- Closes the top of a rover wheel's steering gear, holds the spindle's upper bearing and carries the angle sensor.
- Datum: the housing's top face, 62 mm wide, with a 46 mm bore and four M3 threads on a 53 mm circle.
- Bearing: 15 x 28 x 7 mm, lying from 9.5 to 2.5 mm below the datum. Its outer ring must be able to slide.
- Below it turns a worm wheel, whose hub ends 9.5 mm below the datum.
- The spindle's nut, 21 mm over its corners, reaches 3.5 mm above the datum. The spindle's tip, with a magnet, reaches 4.5 mm.
- Sensor: M12x1 neck, 5 mm long, with its nose about 1.5 mm from the magnet.
- Loads: about 0.8 kN sideways on the bearing, and the wheel's 120 N upward, more over bumps.
- Dusty site; eight a year.

The bearing has to run true to the housing's bore, so this is a turned part in 6061. Its spigot and bearing seat are cut in one chucking.

The spigot is 45.96 mm across and 9 mm long, which stops it short of the worm wheel. Inside, a 28.02 mm seat lets the bearing's outer ring slide, and ends in a shoulder 2.5 mm below the datum. The wheel's upward load presses the ring against that shoulder.

Above it a 23 mm pocket clears the nut's corners. The pocket's roof starts 6 mm above the datum and is 5 mm thick, the length of the sensor's neck. The nose therefore ends flush with the roof, 1.5 mm from the magnet.

That makes the flange 11 mm thick. Four countersunk M3 screws pass through it, and their heads lie flush.

The part in build123d (millimetres):

```python
"""Steering lid. Z runs up the steering axis from the wheel's axle; the datum, the housing's top face, is at z = 68."""

from math import cos, radians, sin
from build123d import *

CLEAR = {3: 3.4, 4: 4.5, 5: 5.5, 6: 6.6}  # ISO 273, medium
SUNK_HEAD = 2.24  # ISO 10642, times the thread
SLIP = 0.04
PUSH = 0.02
STEER_R = 31
STEER_HIGH = 68
LID_TOP = 79
STEER_ROOM, LID_CIRCLE = 46, 53
DOWN = (Align.CENTER, Align.CENTER, Align.MAX)


def ring_of(diameter, count, start=0):
    return [polar(diameter / 2, start + k * 360 / count) for k in range(count)]


def polar(radius, angle):
    return radius * cos(radians(angle)), radius * sin(radians(angle))


LID_SCREWS = ring_of(LID_CIRCLE, 4, 45)
STEERING_LID = [(28 + PUSH, 59, 0.5), (STEER_ROOM - SLIP, 59, 0.5), (STEER_ROOM - SLIP, STEER_HIGH), (2 * STEER_R, STEER_HIGH), (2 * STEER_R, LID_TOP, 0.5),
                (0, LID_TOP), (0, 74), (23, 74), (23, 65.5), (28 + PUSH, 65.5)]


def level(z):
    return Plane.XY.offset(z)


def outline(points, corner=fillet):
    """A polygon; a third number rounds or chamfers that corner."""
    turn = sum(a[0] * b[1] - a[1] * b[0] for a, b in zip(points, points[1:] + points[:1]))
    with BuildSketch() as sketch:
        Polygon(*[p[:2] for p in (points if turn > 0 else points[::-1])], align=None)
        for x, y, size in (p for p in points if len(p) == 3):
            corner(sketch.vertices().sort_by_distance((x, y, 0))[0], size)
    return sketch.sketch


def turned(section, mode=Mode.ADD, corner=chamfer):
    revolve(Plane.XZ * outline([(p[0] / 2, *p[1:]) for p in section], corner), Axis.Z, mode=mode)


def drilled(plane, points, diameter, depth):
    with Locations(*[plane.location * Pos(*p) for p in points]):
        Cylinder(diameter / 2, depth, align=DOWN, mode=Mode.SUBTRACT)


def coned(plane, points, diameter, mouth):
    with Locations(*[plane.location * Pos(*p) for p in points]):
        Cone(diameter / 2, mouth / 2, (mouth - diameter) / 2, align=DOWN, mode=Mode.SUBTRACT)


def sunk(plane, points, size, depth):
    drilled(plane, points, CLEAR[size], depth)
    coned(plane, points, CLEAR[size], SUNK_HEAD * size)


with BuildPart() as part:
    turned(STEERING_LID)
    drilled(level(LID_TOP), [(0, 0)], 12, 5)
    sunk(level(LID_TOP), LID_SCREWS, 3, LID_TOP - STEER_HIGH)

result = part.part
```
